- Carries one coil of a humbucking guitar pickup and holds six pole screws at their settings.
- Datum: centre of its underside, z = 0; x runs along the row of screws.
- Winding: 4,500 turns of enamelled wire, 0.071 mm over the enamel, which breaks on any sharp edge.
- Rests on a magnet and a spacer at z = 0; the cover presses on it at z = 11.
- Room: 64.4 mm long; cover wall at y = -6.65, the other coil's half from y = 6.5.
- Screws at x = ±5, ±15, ±25: shank 3 mm, plain head 3.4 mm across from z = 3.4 to 11.4. They move 2.1 mm down and 4.1 mm up, where they leave their thread, and must not turn by themselves.
- A lead joint 1.7 mm thick stands upright at x = 29.6, y = 6.5, from z = 1 to 4; its lead, 1.6 mm thick, goes on down past z = 0.
- Potted in wax at about 60 C; soldering nearby.
- 6,000 a year.

Wire and screws set the section. A core 6 mm wide and 56.2 mm long, between 1 mm flanges, leaves 9 mm of height. A winding 2.8 mm deep then gives 25.2 mm2, which the wire fills to 71%, and it stays inside flanges 12.2 mm wide.

The flanges have fully round ends. Square ones would leave only 0.4 mm beside the centre of the lead that passes down there, and it needs 0.8.

Each screw has its own pocket, 3.32 mm wide at mid-height, so the 3.4 mm head spreads the 1.34 mm side walls and they grip it. Ribs 1.2 mm thick between the pockets tie the walls together, so one screw hardly loosens the next. A raised screw is held more weakly, as the pocket widens upward: 5.9 mm of the head's length is gripped as drawn, but only 1.8 mm at 4.1 mm up.

It is moulded in PA6-GF30, which stays stiff in warm wax and springs without cracking at this small spread. The pockets open 0.6 degrees both ways from the middle, and the flanges are drafted toward both long sides for slides. Core corners are R2, the rims of the flanges' outer faces R0.4, and tumbling removes flash that could cut the wire.

The model, in FreeCAD:

```python
"""Screw bobbin. A pocket for each screw, whose side walls spring on the head.

The origin is at mid-height: the underside, z = 0 in the brief, is at z = -5.5 here.
"""

import FreeCAD as App
import Part
from FreeCAD import Vector
from math import radians, tan

POLES = 6
POLE_PITCH = 10
HEAD_D = 3.4
BOBBIN_L, BOBBIN_W, BOBBIN_H, FLANGE_T = 63.4, 12.2, 11, 1
FLANGE_R, ROOT_R, DRAFT = 0.4, 0.5, 0.6
CORE_L, CORE_W, CORE_R = 56.2, 6, 2
CORE_SLOT_L, CORE_SLOT_R, RIB_T, HEAD_GRIP = 54.2, 0.4, 1.2, 0.08
CORE_SLOT_W = HEAD_D - HEAD_GRIP
COIL_H = BOBBIN_H - 2 * FLANGE_T
POLE_X = [(k - (POLES - 1) / 2) * POLE_PITCH for k in range(POLES)]
Z_AXIS = Vector(0, 0, 1)


def core_outline(build=0):
    """Length, width and corner radius of the bobbin's core under so much winding."""
    return CORE_L + 2 * build, CORE_W + 2 * build, CORE_R + build


def rounded_rect(length, width, radius, z=0):
    """Wire of a centred rectangle with rounded corners, at height z."""
    x, y = length / 2 - radius, width / 2 - radius
    centres = [(x, y), (-x, y), (-x, -y), (x, -y)]
    arcs = [
        Part.makeCircle(radius, Vector(cx, cy, z), Z_AXIS, 90 * k, 90 * (k + 1))
        for k, (cx, cy) in enumerate(centres)
    ]
    sides = [
        Part.makeLine(a.Vertexes[-1].Point, b.Vertexes[0].Point)
        for a, b in zip(arcs, arcs[1:] + arcs[:1])
    ]
    return Part.Wire([e for pair in zip(arcs, sides) for e in pair])


ribs = [x + POLE_PITCH / 2 for x in POLE_X[:-1]]

ends = [-CORE_SLOT_L / 2, *[x + side * RIB_T / 2 for x in ribs for side in (-1, 1)], CORE_SLOT_L / 2]
top, inner, edge = BOBBIN_H / 2, COIL_H / 2, BOBBIN_W / 2
thinned = inner + edge * tan(radians(DRAFT))

# flange, drafted toward both long sides
section = [(0, inner), (edge, thinned), (edge, top), (-edge, top), (-edge, thinned), (0, inner)]
profile = Part.Face(Part.makePolygon([Vector(-BOBBIN_L, y, z) for y, z in section]))
end_x = BOBBIN_L / 2 - edge
slot = Part.Wire([
    Part.makeCircle(edge, Vector(end_x, 0, 0), Z_AXIS, -90, 90),
    Part.makeLine(Vector(end_x, edge, 0), Vector(-end_x, edge, 0)),
    Part.makeCircle(edge, Vector(-end_x, 0, 0), Z_AXIS, 90, 270),
    Part.makeLine(Vector(-end_x, -edge, 0), Vector(end_x, -edge, 0)),
])
flange = profile.extrude(Vector(2 * BOBBIN_L, 0, 0))
flange = flange.common(Part.Face(slot).extrude(Vector(0, 0, top))).removeSplitter()
flange = flange.makeFillet(FLANGE_R, [e for e in flange.Edges if e.BoundBox.ZMin > top - 0.01])

core_l, core_w, core_r = core_outline()
core = Part.Face(rounded_rect(core_l, core_w, core_r)).extrude(Vector(0, 0, thinned))

# the root, where the core meets the flange
root = App.BoundBox(
    -core_l / 2 - 1, -core_w / 2 - 1, inner - 0.5,
    core_l / 2 + 1, core_w / 2 + 1, top,
)
bobbin = flange.fuse(core).removeSplitter()
bobbin = bobbin.makeFillet(ROOT_R, [e for e in bobbin.Edges if root.isInside(e.BoundBox)])

spread = top * tan(radians(DRAFT))
for left, right in zip(ends[::2], ends[1::2]):
    bottom_outline = rounded_rect(right - left, CORE_SLOT_W, CORE_SLOT_R)
    top_outline = rounded_rect(
        right - left + 2 * spread, CORE_SLOT_W + 2 * spread, CORE_SLOT_R + spread, top
    )
    pocket = Part.makeLoft([bottom_outline, top_outline], True, True)
    bobbin = bobbin.cut(pocket.translated(Vector((left + right) / 2, 0, 0)))

result = bobbin.fuse(bobbin.mirror(Vector(0, 0, 0), Z_AXIS)).removeSplitter()
Part.show(result)
```
